- Joins the top of a hydraulic lifting ram's barrel to its screw-in gland.
- Datum: the collar's lower end; heights count upward.
- Barrel: steel tube 56 mm outside, 48 inside. It ends at height 10 and stays joined for good.
- Gland: a 49.95 mm land from 22 to 46 carries an O-ring, 51 mm over its free outside, in a groove at 27 to 31.7. Above it is an M55 × 1.5 thread from 46 to 62. A 66 mm head seats at height 66.
- Oil at up to 160 bar. At the end of its stroke the rod also pushes on the gland, so the thread carries pressure over the full 50 mm: 31 kN.
- The gland must come out for new seals without harm to the O-ring.
- 600 a year.

Pressure, thread and seal all meet in this ring, so I turn it from thick S355 tube and cut thread and seal seat in one chucking, which keeps them in line.

From below, a 56.3 mm socket, 10 deep, takes the barrel for welding. The O-ring's seat is a smooth 50 mm bore. The seal sits 27 mm above the weld at the lower end, away from its heat and distortion.

The O-ring has to pass the thread on its way in. The thread's crests are at 53.4 mm, so the 51 mm ring goes by untouched. A cone of 19° then squeezes it gently into the 50 mm bore.

Outside I match the gland's 66 mm head. The thinnest ring of metal, round the barrel's socket, is 66 by 56.3. Oil creeps past the barrel's end down to the weld, so here it presses over the full 56.3 mm: 40 kN on 932 mm² gives 43 MPa. Round the seal, 8 mm of wall bear about 50 MPa of hoop stress; round the socket, 4.85 mm bear about 93 MPa, under a third of S355's yield.

CAD program (build123d, mm):

```python
"""Ram collar."""

import math
from build123d import *

BARREL_OD = 56
COLLAR_H = 66
SEAL_BORE = 50
GLAND_THREAD = 55


def sin(degrees):
    return math.sin(math.radians(degrees))


def tan(degrees):
    return math.tan(math.radians(degrees))


def outline(*corners):
    """A polygon; a corner's third number is its radius."""
    with BuildSketch(mode=Mode.PRIVATE) as s:
        with BuildLine():
            ends = []
            for before, corner, after in zip(corners[-1:] + corners[:-1], corners, corners[1:] + corners[:1]):
                p = Vector(corner[:2])
                if len(corner) > 2 and corner[2]:
                    a, b = (Vector(before[:2]) - p).normalized(), (Vector(after[:2]) - p).normalized()
                    r, half = corner[2], a.get_angle(b) / 2
                    ends.append((p + a * r / tan(half), p + b * r / tan(half)))
                    ThreePointArc(ends[-1][0], p + (a + b).normalized() * (r / sin(half) - r), ends[-1][1])
                else:
                    ends.append((p, p))
            for (_, a), (b, _) in zip(ends, ends[1:] + ends[:1]):
                if (a - b).length > 1e-5:
                    Line(a, b)
        make_face()
    return s.sketch


def turned(*rows, place=Location(), mode=Mode.ADD):
    """Revolves a profile of (diameter, z) about z; a third number is a chamfer."""
    points, corners = [Vector(row[0] / 2, row[1]) for row in rows], []
    for row, before, p, after in zip(rows, points[-1:] + points[:-1], points, points[1:] + points[:1]):
        corners += [p + (q - p).normalized() * row[2] for q in (before, after)] if len(row) > 2 else [p]
    revolve(place * (Plane.XZ * outline(*((p.X, p.Y) for p in corners))), Axis.Z.located(place), mode=mode)


d = GLAND_THREAD
with BuildPart() as p:
    turned((BARREL_OD + 0.3, 0), (66, 0, 1), (66, COLLAR_H, 1), (d, COLLAR_H, 1), (d, 45), (d + 0.4, 45), (d + 0.4, 41), (d - 1.6, 41), (SEAL_BORE, 36), (SEAL_BORE, 10), (BARREL_OD + 0.3, 10))

result = p.part
```
